We need the lower of two plates that clamp a quadcopter's four arms. Datum: craft centre, x to the side, y aft.

- Arms: on the diagonals, 12 mm wide, on top of the plate. M3 screws come from above at radius 38 (passing through to a cage below) and 45 (ending here in a thread).
- Four 5 mm posts stand on it at (±31.5, ±12), in 9 mm housing sleeves, with M3 screws from below.
- M3 screws above it, on a 30.5 mm square, are turned from below.
- Signal leads pass down near (26, ±3).
- Radio receiver, 11 x 18 mm, centred at y = 35. Its 60 mm aerial lies across at y = 62, in free air, and needs holding.
- Two 2.3 mm supply cores run under the plate along x at (10, -26.5) and need holding.

A hard landing brings 12.9 N m from each arm. 300 a year, little tooling money.

The plate must be strong in bending and leave the aerial unshielded, so it is 2 mm glass-epoxy (FR4), drilled and routed without tooling.

Four ears, 16 mm wide, carry the arms out to radius 50. At radius 45 the holes are 4.2 mm, for press nuts, because 2 mm of laminate holds no useful M3 thread. The holes at radius 38 and under the posts are 3.2 mm. Side wings reach x = 35.8, so that the sleeves stand on the plate for all but 0.2 mm of their edge.

Four 5 mm holes let a driver through to the screws above. These screws have a No. 1 cross recess, and the usual driver for it has a 4.5 mm shank, for which 4 mm holes would be 0.5 mm too small. An opening of 10 x 14 mm at x = 24 passes the signal leads, and its twin at x = -24 is spare. There is also a 14 mm hole in the centre.

A 14 mm wide tail runs aft to y = 52 and carries the receiver. Notches narrow it to 11 mm at y = 47.5, where a cable tie holds the aerial's stem without sliding. At the front a lug with a 3.5 x 2.2 mm slot takes the tie for the supply cores.

The model, in build123d:

```python
"""Bottom plate."""

import math
from build123d import *

SHEET = 2  # thickness of the plate
HOLE_M3 = 3.2
RELIEF_R = 1.1  # corner radius of the notches for the aerial's tie
ROTORS = [(225, 1, 60), (135, -1, 38), (45, 1, 8), (315, -1, 16)]
STACK_PITCH = 30.5  # standard flight stack
STACK_R = STACK_PITCH / math.sqrt(2)
HANGER_R = 38
ROOT_SCREW_R = 45
EAR_R, EAR_W = 50, 16
PRESS_NUT_HOLE, CENTRE_HOLE = 4.2, 14
DRIVER_HOLE = 5  # passes the 4.5 mm shank of a No. 1 cross-recess driver
WIRE_X = 26  # where signal leads pass the plates
TAIL_W, TAIL_END, TAIL_TIE_Y, TAIL_NECK = 14, 52, 47.5, 11  # the bottom plate's tail carries the receiver
FEED_TIE, LUG_W, TIE_SLOT = (10, -26.5), 11, (3.5, 2.2)  # a lug of the bottom plate holds the feed lead
TIE_W = 2.5
DECK_POST = (31.5, 12)
HOUSE_X = 33.5
SLEEVE_D = 9
FEED_D = 2.3
DIAGONALS = [rotor[0] for rotor in ROTORS]


def polar(r, angle, across=0):
    """The point r along the ray at that angle, and across to its left."""
    c, s = math.cos(math.radians(angle)), math.sin(math.radians(angle))
    return (r * c - across * s, r * s + across * c)


def four(x, y, centre_y=0):
    return [(i * x, centre_y + j * y) for j in (-1, 1) for i in (-1, 1)]


def rounded(corners):
    """An outline through corners (x, y, radius)."""
    with BuildSketch() as outline:
        Polygon(*[corner[:2] for corner in corners], align=None)
        for x, y, radius in corners:
            if radius:
                fillet(outline.vertices().sort_by_distance((x, y, 0))[0], radius)
    return outline.sketch


def about_y(half):
    return half + [(-x, y, r) for x, y, r in reversed(half) if x]


def ear(angle):
    return [(*polar(EAR_R, angle, side * EAR_W / 2), 6) for side in (-1, 1)]


def on_diagonals(r):
    return [polar(r, angle) for angle in DIAGONALS]


STACK_HOLES = on_diagonals(STACK_R)
WAIST = EAR_W / math.sqrt(2)

wing = DECK_POST[0] + SLEEVE_D / 2
quarter = [(HOUSE_X - 1, 0, 12), (wing + 0.5, DECK_POST[1] + 1, 6), (31, 31 - WAIST, 2), *ear(45)]
tail = [(TAIL_W / 2, WAIST + TAIL_W / 2, 5), (TAIL_W / 2, TAIL_END, 2)]
half = [(0, -WAIST, 16), *[(x, -y, r) for x, y, r in reversed(quarter[1:])], *quarter, *tail]
(tie_x, tie_y), lug_x = FEED_TIE, FEED_TIE[0] - LUG_W / 2
with BuildPart() as plate:
    with BuildSketch() as outline:
        add(rounded(about_y(half)))
        with Locations((lug_x, tie_y - FEED_D)):  # lug for the feed lead's tie
            RectangleRounded(2 * LUG_W, 2 * LUG_W, 2, align=(Align.MIN, Align.MIN))
        fillet([outline.vertices().sort_by_distance(root)[0] for root in ((lug_x, -18, 0), (17, tie_y - FEED_D, 0))], 2)
        with Locations((tie_x, tie_y + FEED_D + TIE_SLOT[1] / 2)):
            RectangleRounded(*TIE_SLOT, 1, mode=Mode.SUBTRACT)
        Circle(CENTRE_HOLE / 2, mode=Mode.SUBTRACT)
        with GridLocations(2 * (WIRE_X - 2), 0, 2, 1):  # cable ways
            RectangleRounded(10, 14, 3, mode=Mode.SUBTRACT)
        with Locations(*[(s * (TAIL_NECK / 2 + 2), TAIL_TIE_Y) for s in (-1, 1)]):  # notches for the aerial's tie
            RectangleRounded(4, TIE_W + 2.3, RELIEF_R, mode=Mode.SUBTRACT)
        with Locations(*on_diagonals(HANGER_R), *four(*DECK_POST)):
            Circle(HOLE_M3 / 2, mode=Mode.SUBTRACT)
        with Locations(*on_diagonals(ROOT_SCREW_R)):
            Circle(PRESS_NUT_HOLE / 2, mode=Mode.SUBTRACT)
        with Locations(*STACK_HOLES):  # a driver reaches the stack screws
            Circle(DRIVER_HOLE / 2, mode=Mode.SUBTRACT)
    extrude(amount=SHEET)

result = plate.part
```
